Customers fix their tooling to an electric cylinder through this part, which closes the front of its hollow rod. The datum is the rod's front face. Behind it the rod, 22 mm outside, has an M18 x 1 thread 22 mm deep. In front the customer needs an M12 x 1.25 stud 24 mm long, with a shoulder behind it.

The joint to the rod is tightened to 40 N m with a spanner, and the part must be held again when tooling is fitted. At assembly the rod's 22.04 mm bush and its rubber wiper are slid on over this part, and must not be cut. It passes 1,000 N both ways along the axis, and 98 N sideways at the shoulder, which is allowed up to 200 mm of stroke and is misuse beyond. It is exposed to indoor air; 1,000 are made a year.

Everything but the spanner square is round, so it is turned and threaded from C45 bar, squared on a mill and plated against rust.

The M18 x 1 nose is 20.5 mm long and ends short of the rod's last thread, so the collar seats on the rod's face. That collar is 21.8 mm across, just under the bush's bore. Its front edge and the square's are chamfered by 0.5 mm, so that bush and wiper ride up without harm.

The square is 14 mm across flats and 10 long, with its corners turned to 19 mm. Its front face is the shoulder for the tooling, 14.5 mm ahead of the rod.

The thinnest section is the stud's relief, 10 mm across: 1,000 N make 13 MPa there. Tightening the tooling loads it far more: 30 N m on the M12 thread pull with about 13 kN, which make 166 MPa, and with the twist some 210 MPa, against a yield of about 300 MPa for normalised C45. So the customer must be told to tighten tooling to 30 N m at most. At the nose's 16.5 mm relief the rod joint's own tightening counts most: about 12 kN over 214 mm² make 56 MPa, and the sideways load adds 98 x 17 / 441 = 4 MPa.

The model, in CadQuery:

```python
"""Rod end. z = 0 lies on the rod's front end. The stud is M12 x 1.25, as on ISO 15552 cylinders of bore 40."""

import cadquery as cq

EDGE = 0.4  # edge break
LEAD_IN = 0.5  # chamfer on the front edges of collar and square
RELIEF_L, RELIEF = 2.5, 1.5  # thread relief: length, and depth on the diameter
THREAD_LEAD_IN = 0.7
NOSE_D, NOSE_L = 18, 20.5  # thread that screws into the rod
END_COLLAR_D, END_COLLAR_L = 21.8, 4.5  # under the rod's size, so that the bush slides on over it
SQUARE, SQUARE_L, SQUARE_BLANK_D = 14, 10, 19  # the square's corners are turned off
STUD_D = 12
STUD_L = 24
STUD_NECK = 10


def round_piece(d, z, length):
    """A round piece of diameter d that starts at height z."""
    return cq.Workplane("XY", origin=(0, 0, z)).circle(d / 2).extrude(length)


neck, top = NOSE_D - RELIEF, END_COLLAR_L + SQUARE_L

nose = round_piece(NOSE_D, -NOSE_L, NOSE_L - RELIEF_L).faces("<Z").edges().chamfer(THREAD_LEAD_IN)
nose_neck = round_piece(neck, -RELIEF_L, RELIEF_L)

# bush and wiper slide on over these chamfers
collar = (
    round_piece(END_COLLAR_D, 0, END_COLLAR_L)
    .faces("<Z").edges().chamfer(EDGE)
    .faces(">Z").edges().chamfer(LEAD_IN)
)
square = (
    round_piece(SQUARE_BLANK_D, END_COLLAR_L, SQUARE_L)
    .faces(">Z").edges().chamfer(LEAD_IN)
    .intersect(cq.Workplane("XY", origin=(0, 0, END_COLLAR_L)).rect(SQUARE, SQUARE).extrude(SQUARE_L))
)

stud_neck = round_piece(STUD_NECK, top, RELIEF_L)
stud = round_piece(STUD_D, top + RELIEF_L, STUD_L - RELIEF_L).faces(">Z").edges().chamfer(THREAD_LEAD_IN)

result = nose.union(nose_neck).union(collar).union(square).union(stud_neck).union(stud)
```
